In our lift table, two hydraulic cylinders stand on one 25 mm cross shaft (24.95 mm as ground). The shaft needs a support outboard of each cylinder: 800 pieces a year.

From the table's middle, the cylinder's eye ends at 160 mm and the scissor arm's inner face is at 254 mm. The eye is 42 mm in diameter and must turn freely. A cross beam runs parallel to the shaft, its flat face 22.5 mm from the shaft's axis. The support may be joined to beam and arm.

One cylinder pushes with up to 36.8 kN, and about half of that comes to this part. The push runs towards the beam, 13° to 21° off square to its face. The shaft must slide in from the side through all supports in line, and come out for service. It passes the arm through a 26 mm hole, and a pin in the support between the cylinders keeps it from turning.

Most of the push goes straight into the beam, so the support can simply lie against it. A length of 45 mm round bar in S355 touches the beam's face exactly when its bore is on the shaft's axis. The 42 mm eye beside it then clears the beam by 1.5 mm.

It is 93 mm long, from the arm's face to 1 mm short of the eye. That length gives long welds to the beam, which carry the sideways part of the push: 18.4 kN x sin 21° = 6.6 kN. Spread along the bore, the pressure is 18,400 / (25 x 93) = 8 MPa, and the shaft doesn't turn in it, so it needs no bush.

Welding would pull separate bores out of line. The bar is drilled to 24.7 mm first, and the bore is reamed to 25 mm in line with the others after welding. The wall round it is 10 mm.

CAD program (CadQuery, mm):

```python
"""End knuckle, its bore as reamed after welding. Z runs along the shaft; the origin is the part's middle, 207.5 from the table's."""

import cadquery as cq

ARM_W = 40
INNER_Y, FINGER_GAP = 204, 30  # ISO 13854 asks 25 between arms that pass
OUTER_Y = INNER_Y + ARM_W + FINGER_GAP
OUTER_GAP = 2 * OUTER_Y - ARM_W
CYLINDER_Y = 125
SHAFT_D = 25
KNUCKLE_D = 45
BARREL_EYE_L = 70
END_KNUCKLE_L = OUTER_GAP / 2 - CYLINDER_Y - BARREL_EYE_L / 2 - 1

result = (
    cq.Workplane("XY")
    .cylinder(END_KNUCKLE_L, KNUCKLE_D / 2)
    .faces(">Z")
    .workplane()
    .hole(SHAFT_D)
)
```
